- Job: guides a hand-turned pin that locks one frame of a turntable to the next.
- Datum: the pin's axis; z = 0 at the block's nose, 6 mm from the moving frame, z toward the knob.
- Pad: flat, 60 mm wide, 16 mm below the axis, from z = 19 to 66 at the least. It has four M6 threads, 13 mm deep, at 21 mm either side and z = 26 and 58.
- Pin: 12 mm shank, then an M16 x 2 thread. It travels 16 mm. The knob's face must stop at z = 70 when the pin is in.
- With the pin out, a 9 mm neck in it spans z = 25 to 47; something fixed must catch the neck's front edge, so that the pin stays captive.
- The pin must not creep by itself.
- Load: 1,500 N sideways on the pin, 9.5 mm in front of the nose.
- Handled daily, indoors. 120 a year.

Hands touch this block every day, so it is milled from 303 stainless and passivated, with no paint to chip.

It is 70 mm long, which lets its end face stop the knob. The first 28 mm or so are reamed to 12 mm as a guide; the last 36 are tapped M16 x 2, and the tap drill runs on between them. A rib 28 mm wide and 30 high leaves 6 mm of metal round the thread.

Two M6 threads enter from the top. The one at z = 27 takes a screw with a 4 mm dog, whose front side meets the neck's edge at z = 25 and keeps the pin captive. The one at z = 7 takes a nylon-tipped screw that drags on the pin, so it doesn't creep.

The base is 56 mm wide and 12 thick, with the four screw heads sunk in it. The load acts 51.5 mm from the screws' centre: 77 N m. Four screws, 26 mm out, hold 4 x 9 kN x 0.15 x 26 mm = 140 N m by friction. They carry the 1,500 N itself too, 375 N each. On a front screw the twist adds 443 N in line with that and 582 N across it: 1.0 kN in all, against 9 kN x 0.15 = 1.35 kN. So the block holds, with a reserve of 1.3.

The model, in build123d:

```python
"""Lock block."""

from math import radians, tan
from typing import NamedTuple
from build123d import *

LEAD_IN = 0.5  # chamfer on turned and milled edges
ROOT = 0.4  # radius in turned corners
LOCK_W, LOCK_L, LOCK_BASE, LOCK_RIB, LOCK_BEVEL, LOCK_H, LOCK_AXIS = 56, 70, 12, 28, 3, 30, 16
LOCK_SCREWS = (21, 26, 58)
LOCK_DRAG_AT = 7
LOCK_STOP_AT = 27
PIN_D = 12
PIN_THREAD = 16
FLIP = Rot(180, 0, 0)
METRIC = {3: (0.5, 3.4, 6.5, 5.5, 2.5), 4: (0.7, 4.5, 8, 7, 3), 5: (0.8, 5.5, 10, 8.5, 4), 6: (1, 6.6, 11, 10, 5),
          8: (1.25, 9, 15, 13, 6), 10: (1.5, 11, 18, 16, 8), 12: (1.75, 13.5, 20, 18, 10), 16: (2, 17.5, 26, 24, 14)}
COUNTERSINK = 2.24  # ISO 10642: head diameter over thread
POINT = 140  # degrees at a drill's tip


class Holes(NamedTuple):
    """A pattern of like holes. Each place lies in a mouth, with z pointing out of the metal."""

    name: str
    kind: str  # "tap", "clear" (for a screw of that size), "ream" or "drill"
    size: float
    places: list
    depth: float
    through: bool = True
    counterbore: float = 0  # its depth
    countersunk: bool = False

    @property
    def drill(self):
        if self.kind == "tap":
            return round(self.size - METRIC[self.size][0] + 0.001, 1)
        return METRIC[self.size][1] if self.kind == "clear" else self.size

    @property
    def drilled(self):
        """Depth of the drill's full diameter."""
        if self.through:
            return self.depth
        return self.depth + {"tap": 3 * METRIC.get(self.size, (0,))[0], "ream": 1.5}.get(self.kind, 0)

    @property
    def heads(self):
        return [place * Pos(0, 0, -self.counterbore) for place in self.places]


def section(corners, chamfers=LEAD_IN, roots=ROOT):
    """Half a section (radius, z) for a revolve. Outer corners are chamfered and inner ones rounded; a third number gives a radius instead, or 0 for sharp."""
    points = [Vector(c[0], c[1]) for c in corners]
    way = sum(a.cross(b).Z for a, b in zip(points, points[1:] + points[:1]))
    with BuildSketch(Plane.XZ, mode=Mode.PRIVATE) as sketch:
        Polygon(*(points if way > 0 else points[::-1]), align=None)
        for k, corner in enumerate(corners):
            before, here, after = points[k - 1], points[k], points[(k + 1) % len(points)]
            vertex = sketch.vertices().sort_by_distance(here)[0]
            outer = (here - before).cross(after - here).Z * way > 0
            size = corner[2] if len(corner) > 2 else chamfers if outer else roots
            if corner[0] and size:
                (chamfer if outer and len(corner) == 2 else fillet)(vertex, size)
    return sketch.sketch


def hole_section(holes):
    """Half the section of one hole, with its mouth at z = 0."""
    r, full = holes.drill / 2, (holes.size if holes.kind == "tap" else holes.drill) / 2
    over = 1 if holes.through else 0
    if holes.countersunk:
        sink = COUNTERSINK * holes.size / 2 + 0.1
        mouth = [(sink, 1), (sink, 0), (full, full - sink)]
    elif holes.counterbore:
        mouth = [(METRIC[holes.size][2] / 2, z) for z in (1, -holes.counterbore)] + [(full, -holes.counterbore)]
    elif holes.kind == "ream":
        mouth = [(full + 0.3, 1), (full + 0.3, 0), (full, -0.3)]
    else:
        mouth = [(full, 1)]
    end = [(full, -holes.depth - over)]
    if not holes.through:
        end += [(r, -holes.depth), (r, -holes.drilled)] if holes.kind == "tap" else [(r, -holes.drilled)] * (holes.kind == "ream")
    tip = end[-1][1] - (0 if holes.through else r / tan(radians(POINT / 2)))
    return section([(0, 1), *mouth, *end, (0, tip)], 0, 0)


def drill(patterns):
    """Cuts the patterns from the part being built."""
    for holes in patterns:
        with BuildPart(mode=Mode.PRIVATE) as hole:
            revolve(hole_section(holes), Axis.Z)
        with Locations(*holes.places):
            add(hole.part, mode=Mode.SUBTRACT)


def lock_screws(y):
    x, first, second = LOCK_SCREWS
    return [Pos(side * x, y, z) * Rot(-90, 0, 0) for side in (-1, 1) for z in (first, second)]


def sunk(thread):
    """Depth of a counterbore that leaves a cap screw just below the face."""
    return thread + 0.4


LOCK_THREAD_DEPTH = 36


def lock_block_holes():
    top = [Pos(0, LOCK_H - LOCK_AXIS, z) * Rot(-90, 0, 0) for z in (LOCK_DRAG_AT, LOCK_STOP_AT)]
    return [Holes("screws", "clear", 6, lock_screws(LOCK_BASE - LOCK_AXIS), LOCK_BASE, counterbore=sunk(6)),
            Holes("drag and stop screws", "tap", 6, top, LOCK_H - LOCK_AXIS - PIN_D / 2 + 1),
            Holes("pin's thread", "tap", PIN_THREAD, [Pos(0, 0, LOCK_L)], LOCK_THREAD_DEPTH, False),
            Holes("pin's guide", "ream", PIN_D, [FLIP], LOCK_L - LOCK_THREAD_DEPTH)]


with BuildPart() as block:
    with BuildSketch():
        with Locations((0, -LOCK_AXIS)):
            Rectangle(LOCK_W, LOCK_BASE, align=(Align.CENTER, Align.MIN))
            Rectangle(LOCK_RIB, LOCK_H, align=(Align.CENTER, Align.MIN))
        chamfer(vertices().group_by(Axis.Y)[-1], LOCK_BEVEL)
    extrude(amount=LOCK_L)
    drill(lock_block_holes())

result = block.part
```
